Design the sleeve that parts the inner rings of two motor bearings on a drone's rotor shaft. The shaft is 9.99 mm in diameter and made of 303 stainless steel. The bearings are 6900 size; their inner rings are 13.8 mm across at the face, and the facing sides stand 12 mm apart.

An M6 screw in the shaft's end clamps washer, lower ring, sleeve, upper ring and rotor together. Allow 5 kN for it. The whole stack turns at up to 5,600 rpm inside a stationary ring of 19 mm bore. The motor sees -15 to 50 °C outside and runs hotter within. We use 120 a year.

This sleeve is part of a clamped stack, so its length and its end faces matter most. It is 12 mm long, equal to the gap, and turned from bar.

The material follows the shaft. In the same 303 steel, the sleeve grows with the shaft as the motor warms, so it doesn't alter the screw's clamping force.

A bore of 10.1 mm slips over the shaft with 0.11 mm of play. The outside is 13 mm, inside the 13.8 mm of the rings, so the sleeve presses on the inner rings alone and cannot rub a seal. That leaves 53 mm² of section, and 5 kN gives about 95 MPa. Chamfers of 0.3 mm keep burrs off the faces, but narrow them to 31 mm². There the same force gives about 162 MPa, the highest stress in the sleeve. Annealed 303 bar yields at 190 MPa or more, so the faces hold, with a modest margin.

CAD program (CadQuery, mm):

```python
"""Inner spacer."""

import cadquery as cq

BEARING_W = 6
BEARINGS_Z = (3, 21)
INNER_SPACER = (13, 10.1)


def ring(outside, bore, height, edge=0):
    part = cq.Workplane("XY").circle(outside / 2).circle(bore / 2).extrude(height)
    if edge:
        part = part.edges("%CIRCLE").chamfer(edge)
    return part


SPACER_H = BEARINGS_Z[1] - BEARINGS_Z[0] - BEARING_W

result = ring(*INNER_SPACER, SPACER_H, 0.3)
```
